Design the inner wall of a camera pod, the one that faces the tilting head. 120 a year, two to a robot, the same piece on both sides.

Origin on the tilt axis: x outward from the head's middle, z forward, y across the pod's height. The head's fixed side ends at x 59. A steel carrier inside the pod begins at x 63, and the wall will be fixed to it. Its camera shelf reaches y 34. The 20 mm tilt shaft ends at x 63.

The pod's outer shell also begins at x 63. It is 77 mm high outside, 2.3 mm thick, runs from z -74 to 72, and slides on from behind. A metal front frame fills the pod from z 63 on.

When the pod tilts up, its rear swings past a drum 79 mm from the axis. Nothing loads the wall, but dust and light should stay out.

Only 4 mm lie between the fixed head and the carrier, so the wall is a 1.5 mm sheet at x 61.5 to 63. That leaves 2.5 mm of air to the head. It is glued to the carrier, which stiffens it.

The outline follows the shell, 77 × 146 mm. Square rear corners would swing at √(38.5² + 74²) = 83 mm and strike the drum. Rounded to 24 mm they swing at 76.

Two lips, 1.5 mm thick and 3 high, stand just inside the shell's long walls with 0.2 mm of play. The shell slides on over them, and they close the joint to dust and light. They stop 1 mm short of the front frame. The carrier's shelf stays 0.5 mm inside them. With straight lips alone, the shell's edge would only meet the sheet round the two rear corners, 38 mm each, and along the 29 mm between them, and any gap that printing leaves there would let dust and light in. So both lips run on round these corners, with an outside radius of 21.5 mm, to y 14.5 on either side. Between the corners a tab of the carrier, 28 mm wide, backs the shell's rear wall, but its bend, of 6 mm outside radius, leaves a hollow behind the joint that is open at both ends. Here a lip only 1 mm high joins the two. It clears the tab's bend by 0.6 mm; at 3 mm high it would run 0.8 mm into it. A 20.4 mm hole lets the shaft through.

A flat sheet with lips could be moulded, but 120 a year don't pay for a mould. It is printed in black PA12 and needs no paint.

The part in OpenSCAD (millimetres):

```openscad
// Pod side. Closes a pod toward the head; the shell slides on over its lips.

$fn = 96;
eps = 0.01;

BEZEL_Y = [-75, -63];
// its heel swings at 76 about the tilt axis; the wrist drum lies at 79
SHELL_X = [63, 154];
SHELL_HALF = 38.5;
SHELL_Y = [-72, 74];
SHELL_WALL = 2.3;
SHELL_R = 24;
POD_SIDE_T = 1.5;

front = -SHELL_Y[0];
rear = -SHELL_Y[1];
lip = SHELL_WALL + 0.2;         // the lips' inset from the shell's outside
lip_end = -BEZEL_Y[1] - 1;      // their front end
corner = SHELL_HALF - SHELL_R;  // the y where the rear corners begin

// Extrudes a profile, drawn in y and z, from x0 to x1.
module prism(x0, x1) {
    translate([x0, 0, 0])
        rotate([90, 0, 90])
            linear_extrude(x1 - x0)
                children();
}

// The shell's outline, inset, from its rounded rear to z = end.
module pod_outline(inset, end) {
    half = SHELL_HALF - inset;
    hull() {
        for (y = [-corner, corner])
            translate([y, rear + SHELL_R])
                circle(SHELL_R - inset);
        translate([-half, end - 1])
            square([2 * half, 1]);
    }
}

difference() {
    union() {
        prism(SHELL_X[0] - POD_SIDE_T, SHELL_X[0])
            pod_outline(0, front);
        prism(SHELL_X[0] - eps, SHELL_X[0] + 3)
            difference() {
                pod_outline(lip, lip_end);
                pod_outline(lip + POD_SIDE_T, lip_end + 1);
            }
    }

    // between the corners the lip is low, to clear the bend of the carrier's tab
    translate([SHELL_X[0] + 1, -corner, rear])
        cube([3, 2 * corner, SHELL_R]);

    translate([SHELL_X[0] - POD_SIDE_T - eps, 0, 0])
        rotate([0, 90, 0])
            cylinder(d = 20.4, h = POD_SIDE_T + 2 * eps);
}
```
